- 120 a year: one in each of four places, left and right, upper and lower bay of a drone's body. It closes the side behind the side arm and carries shear between two plates.
- Datum: body centre, x outboard, y rearward, mm.
- Plates are 36.2 apart. Their edge comes inboard along y = 24, turns through a radius of 45, runs back at x ≈ 159, and from y = 175 flares outboard on a radius of 200 to (194, 290).
- Both plates have locating holes, 4.5 wide and at least 1.8 deep, at (152, 85) and (175.5, 274.7).
- An elastic adhesive works at 0.5 thickness.
- The arm's side is at y = 22; the next wall starts at y = 290.4.
- In the lower bay, metal bars on the plate reach out to x = 143 at y = 102–168 and 212–278.
- Exposed to rain.

One shape can fill all four places if it is symmetrical about its mid-height, so I draw it that way and turn it over for the other side. The edge curves two ways, and printing in nylon powder follows it without a tool.

The section is a channel. A 3 mm web runs 2 mm inside the plates' edge at the full 36.2 mm height, and flanges 2.5 mm thick take the adhesive. The flanges stand back 0.5 mm, so the web's dry edges set the bond line.

More flange would mean more bond area, but the bars in the lower bay limit it. At 10 mm deep the flange ends at about x = 147 and clears them by nearly 4 mm.

Two 4 mm pegs, 1.5 mm high, place it at both plates. They grow from 8 mm bosses that run the full height. At the front the flanges and the web stop 0.4 mm from the arm, so the arm can be drawn out without rubbing. The pegs' play of 0.25 mm each way and the print's tolerance of about 0.3 mm could use that up, so a gauge block keeps the arm's way open while the adhesive sets.

The wall runs out to x = 187, because the web curves toward the arm and comes within 0.4 mm of it only at x ≈ 186.5. If it ended at x = 183, the web would stop 1.9 mm from the arm, and rain could blow in through that slit. Now only the gap that the arm needs stays open.

The model, in CadQuery:

```python
"""Flank wall."""

import math
import cadquery as cq

ARM_PLAY = 0.2                          # an arm's tube has this much room in height between two plates, which its bolts draw shut
TUBE_W = 44
TUBE_H = 36
FOOT = (204.5946, 69, 45)               # centre and radius of the body's hollow corner beside the arm
WAIST = (358.6234, 177.023, 200)        # and of the long hollow behind it
LEAN = 180.5185                         # bearing at which the straight edge between the two touches them
WALL_INSET, WALL_T, WALL_H = 2, 3, TUBE_H + ARM_PLAY
WALL_FLANGE, WALL_FLANGE_T, WALL_BOND = 10, 2.5, 0.5
PEG_D = 4
PEG_H = 1.5
PEG_BOSS = 8
WALL_GAP = 0.4
ARM_SIDE = TUBE_W / 2 + WALL_GAP
ZONE = [(120, ARM_SIDE), (187, ARM_SIDE), (187, 150), (260, 150), (260, 290), (120, 290)]  # out to 187, so that the web too reaches the arm's gap
PEGS = [(151.9, 85), (175.6, 274.7)]


def on_arc(arc, inset, angle):
    """A point on one of the hollow corners, moved into the body."""
    x, y, radius = arc
    angle = math.radians(angle)
    return x + (radius + inset) * math.cos(angle), y + (radius + inset) * math.sin(angle)


def wall_plan(depth, z=0):
    """A stretch of the body's edge, so deep."""
    a, b = WALL_INSET, WALL_INSET + depth
    return (
        cq.Workplane("XY", origin=(0, 0, z))
        .moveTo(*on_arc(FOOT, a, 270))
        .threePointArc(on_arc(FOOT, a, 225), on_arc(FOOT, a, LEAN))
        .lineTo(*on_arc(WAIST, a, LEAN))
        .threePointArc(on_arc(WAIST, a, 160), on_arc(WAIST, a, 142))
        .lineTo(*on_arc(WAIST, b, 142))
        .threePointArc(on_arc(WAIST, b, 160), on_arc(WAIST, b, LEAN))
        .lineTo(*on_arc(FOOT, b, LEAN))
        .threePointArc(on_arc(FOOT, b, 225), on_arc(FOOT, b, 270))
        .close()
    )


half = WALL_H / 2
wall = wall_plan(WALL_T).extrude(half, both=True)
for z in (WALL_BOND - half, half - WALL_BOND - WALL_FLANGE_T):
    wall = wall.union(wall_plan(WALL_FLANGE, z).extrude(WALL_FLANGE_T))
wall = wall.intersect(cq.Workplane("XY").polyline(ZONE).close().extrude(WALL_H, both=True))

bosses = cq.Workplane("XY").pushPoints(PEGS).circle(PEG_BOSS / 2).extrude(half, both=True)
pegs = cq.Workplane("XY").pushPoints(PEGS).circle(PEG_D / 2).extrude(half + PEG_H, both=True)

result = wall.union(bosses).union(pegs)
```
